Two of these form the poles of a two-pole DC motor, glued into a steel tube of 102 mm bore round an armature 72.5 mm across and 54 mm long, and 4,000 are needed a year. Each pole must send 1.2 mWb through the armature, whose 1,920 conductors carry half of the motor's current each, 6.4 A in all at starting, without being weakened by it. Along the tube there are 80 mm of room, and springs between the two poles, which press on their side edges, need 45 mm of the bore's width on each side.

Ferrite is cheap and the tube has room for thick arcs. An arc of 120° over the 54 mm core covers 36.25 x 2.09 x 54 = 4,100 mm². At an assumed 0.3 T that carries 1.23 mWb. The arc is 64 mm long, 5 mm beyond the core at each end, to gather some more flux.

The pole face is ground to 74 mm, which leaves an air gap of 0.75 mm. The back is ground to 101.9 mm for a glue line of 0.05 mm. That makes the arc 14 mm thick. At 6.4 A the armature drives about 1,020 A through each pole's edge, or 69 kA/m over magnet and gap, well below what ferrite withstands.

Two arcs of 120° leave 51 mm between their edges at the bore for the springs. The long edges are chamfered 0.8 mm, because fired ferrite chips. The pieces are pressed, fired and ground, then magnetised in the tube, so they are handled and glued without attracting swarf.

CAD program (OpenSCAD, mm):

```openscad
// Magnet. Ferrite arc, glued into the shell and magnetised there: north faces the armature above, south below.

$fn = 192;

GLUE_LINE = 0.05;
SHELL_BORE = 102;
MAGNET_D = SHELL_BORE - 2 * GLUE_LINE;
MAGNET_BORE = 74;
MAGNET_L = 64;
MAGNET_ARC = 120;
MAGNET_EDGE = 0.8;

function polar(r, a) = [r * cos(a), r * sin(a)];

// Points on a circle of radius r, from angle a to angle b.
function arc_points(r, a, b) =
    let (n = ceil($fn * abs(b - a) / 360))
    [for (i = [0 : n]) polar(r, a + (b - a) * i / n)];

// Part of a tube about z, centred on +x, its edges along z chamfered.
module shell_sector(inner, outer, length, arc, edge) {
    half = arc / 2;
    inner_half = half - edge / inner * 180 / PI;
    outer_half = half - edge / outer * 180 / PI;

    linear_extrude(height = length, center = true)
        polygon(concat(
            arc_points(outer, -outer_half, outer_half),
            [polar(outer - edge, half), polar(inner + edge, half)],
            arc_points(inner, inner_half, -inner_half),
            [polar(inner + edge, -half), polar(outer - edge, -half)]
        ));
}

shell_sector(MAGNET_BORE / 2, MAGNET_D / 2, MAGNET_L, MAGNET_ARC, MAGNET_EDGE);
```
